Video from a toy quadcopter leaves its Wi-Fi board at 2.44 GHz through this antenna, which should stay clear of all copper and survive knocks; 200,000 are needed a year. It is soldered in a 0.7 mm hole, 1.2 from the edge of a board 0.8 thick that has 1.0 free beneath it. From that hole at the board's top face, looking outward over the edge, a plastic rest with a slot 0.6 wide holds the antenna with glue 9.0 out, 9.5 to the right and 4.3 up, and past the rest's middle another 7.5 to the right is free.

A quarter wave at 2.44 GHz is 300 / 2.44 / 4 = 30.7 mm. The plastic nearby shortens that, so 29 mm of wire stands above the board.

There isn't room for 29 mm in one line, so the wire has three straights. It rises from the hole, runs outward past the board's edge, then turns right through the rest. The longest straight, 15.6, is thus the one furthest from the board's copper. It ends 16.6 to the right of the hole, within the 17.0 available.

The wire is enamelled copper, 0.5 thick: it solders directly, keeps its shape and drops into the 0.6 slot. Both bends have a radius of 1.0, twice the wire's thickness. The lower end passes 0.7 through the board for the solder, inside the 1.0 beneath. Cutting and bending needs no mould, and solder and glue hold the wire at two places.

CAD program (build123d, mm):

```python
"""Wifi antenna."""

import math
from build123d import *

DECK_Z = 16.0
BOARD_T = 0.8
FLIGHT_Z = 21.5
FLIGHT_TOP_Z = FLIGHT_Z + BOARD_T
TAPE = (12, 16, 1)
WIFI_Z = DECK_Z + TAPE[2]
WIFI_TOP_Z = WIFI_Z + BOARD_T
ANTENNA_D = 0.5
ANTENNA_L = 29
ANTENNA_R = 1.0
ANTENNA_TAIL = 0.7
ANTENNAS = {"control": ((-2.0, 23.2, FLIGHT_TOP_Z), 2.3, 15.9, 0), "wifi": ((4.7, -24.8, WIFI_TOP_Z), 4.3, 9.0, 180)}  # foot, rise, run, and its direction from +y


def level(z):
    return Plane.XY.offset(z)


def antenna_legs(name):
    """Its three straights, from the end that is soldered."""
    _, rise, run, _ = ANTENNAS[name]
    free = [rise - ANTENNA_R, run - 2 * ANTENNA_R]
    return BOARD_T + ANTENNA_TAIL + free[0], free[1], round(ANTENNA_L - sum(free) - math.pi * ANTENNA_R, 1)


name = "wifi"

_, rise, run, _ = ANTENNAS[name]
with BuildPart() as wire:
    with BuildLine():
        FilletPolyline((0, 0, -BOARD_T - ANTENNA_TAIL), (0, 0, rise), (0, run, rise), (ANTENNA_R + antenna_legs(name)[2], run, rise), radius=ANTENNA_R)
    with BuildSketch(level(-BOARD_T - ANTENNA_TAIL)):
        Circle(ANTENNA_D / 2)
    sweep()

result = wire.part
```
